When the evaporator of a cold chamber is defrosted, its melt has to be caught above the tissue and led to a pipe in the rear wall. Measured from the fins' left end, the wall's face and the fins' underside, the fins reach 330 mm to the right and 44 mm out from the wall, a cover hangs down in front, 46.8 mm out at its nearest, and the pipe's 8.1 mm bore is centred 17 mm to the right and 10.5 mm down. The catcher is welded to the stainless wall with a 1° fall to the left, its floor level with the bottom of that bore at the pipe, separate plates close its ends, and the fins are slid in level toward the wall afterwards; 200 are made a year, and they see −40 °C and water.

The rear wall can serve as one side of the channel, so the part needs only a floor and a front lip: one bend in 1 mm stainless 304, which welds to the wall and doesn't rust.

It is 340 mm long, so it passes the fins at both ends. The floor is 46 mm deep. Less the lip's thickness that leaves 45 mm inside, 1 mm more than the fins, and it still clears the cover by 0.8 mm.

The fins slide in over the lip, so the fall limits its height. Over 340 mm, 1° lifts the right end by 5.9 mm, which leaves just under 9 mm between floor and fins there. I make the lip 8 mm above the floor, so it passes under the fins by 0.8 mm. Both ends stay open and straight for the welded plates.

The part in build123d (millimetres):

```python
"""Gutter, drawn level, without its 1 degree fall.

The origin is at its left end, on the wall's face and the top of the floor:
3 mm left of the fins' left end and 14.7 mm below their underside. X runs right, -Y out from the wall.
"""

from build123d import *

LINER = 1
GUTTER_L = 340
GUTTER_W = 46
GUTTER_H = 8


def folded(path, t, span, plane, radius=1):
    """Sheet along a middle line; the inside bend radius is in thicknesses."""
    with BuildSketch(plane.offset(span[0])) as s:
        with BuildLine():
            FilletPolyline(*path, radius=(radius + 0.5) * t)
        trace(line_width=t)
    extrude(s.sketch, span[1] - span[0], dir=plane.z_dir)


with BuildPart() as p:
    front = LINER / 2 - GUTTER_W
    folded([(0, -LINER / 2), (front, -LINER / 2), (front, GUTTER_H)], LINER, (0, GUTTER_L), Plane.YZ)

result = p.part
```
